- Seals the plastic encoder cover on the rear face of a servo motor's housing, to IP65.
- Datum: the motor's axis. The rear face is 59.5 mm square. Each corner has a channel with walls 19.3 mm from the middle lines and, on one side of it, a body screw's pocket with walls at 12.3 and 22.5 mm.
- The cover's own screws stand in the mirrored places on the channels' other sides. Its 2 mm wall follows the outline and passes inside all eight screws.
- Four feet round the cover's screws hold the cover 0.8 mm off the housing when it is tight.
- Inside stands a round encoder base, 48 mm across.
- Oil mist and splashes. The cover comes off for service.
- One a motor, 6,000 a year.

The feet fix the closed gap at 0.8 mm, so a 1 mm sheet is squeezed by 20% however hard the screws are driven. Nitrile stands the oil mist. The flat shape is cut from sheet with a steel-rule die, cheap to make at this volume.

All screws stand outside the sealing line, so the gasket goes round them and has no screw holes to seal. Its eight notches follow the cover's wall and leave the feet free.

The outline is 59.3 mm square, 0.1 mm inside the housing's edge, so that it doesn't show or catch. The bore is 48.2 mm: the encoder base centres the gasket while the cover goes on. The narrowest band, at the notches' rounded corners, is still 3 mm, wider than the cover's 2 mm wall.

The part in FreeCAD (millimetres):

```python
"""Cover gasket."""

import math
import FreeCAD as App
import Part
from FreeCAD import Vector

MOTOR = 60
CHANNEL, CHANNEL_R = 19.5, 5  # the corner channels' walls, from the middle
POCKET_ACROSS, POCKET_DEEP, POCKET_R = 12.3, 22.5, 4  # screw pockets beside the channels
DRAFT = 0.5
BODY_SWELL = 0.15
HOUSING_L = 45
SEAM_INSET = 0.2
GASKET_T = 1
GASKET_BORE = 48.2


def pinwheel(x, y):
    return [(x, y), (-y, x), (-x, -y), (y, -x)]


def lean(height, angle=DRAFT):
    return height * math.tan(math.radians(angle))


def corner_cuts(corners, radius):
    """Rounded notches that open outward from each (x, y)."""
    size = MOTOR / 3
    cuts = []
    for x, y in corners:
        corner = Vector(x if x > 0 else x - size, y if y > 0 else y - size, 0)
        notch = Part.makeBox(size, size, GASKET_T, corner)
        uprights = [e for e in notch.Edges if e.BoundBox.ZLength > GASKET_T / 2]
        cuts.append(notch.makeFillet(radius, uprights))
    return cuts


def body_outline(swell=0.0):
    """The motor's square with a channel down each corner."""
    side = MOTOR + 2 * swell
    square = Part.makeBox(side, side, GASKET_T, Vector(-side / 2, -side / 2, 0))
    return square.cut(corner_cuts(pinwheel(CHANNEL + swell, CHANNEL + swell), CHANNEL_R - swell))


BODY_POCKETS, COVER_POCKETS = pinwheel(POCKET_ACROSS, POCKET_DEEP), pinwheel(-POCKET_ACROSS, POCKET_DEEP)
COVER_SWELL = BODY_SWELL - lean(HOUSING_L) + 0.1

gasket = body_outline(COVER_SWELL - SEAM_INSET)
gasket = gasket.cut(corner_cuts(BODY_POCKETS + COVER_POCKETS, POCKET_R))
gasket = gasket.cut(Part.makeCylinder(GASKET_BORE / 2, GASKET_T))

result = gasket.removeSplitter()
Part.show(result)
```
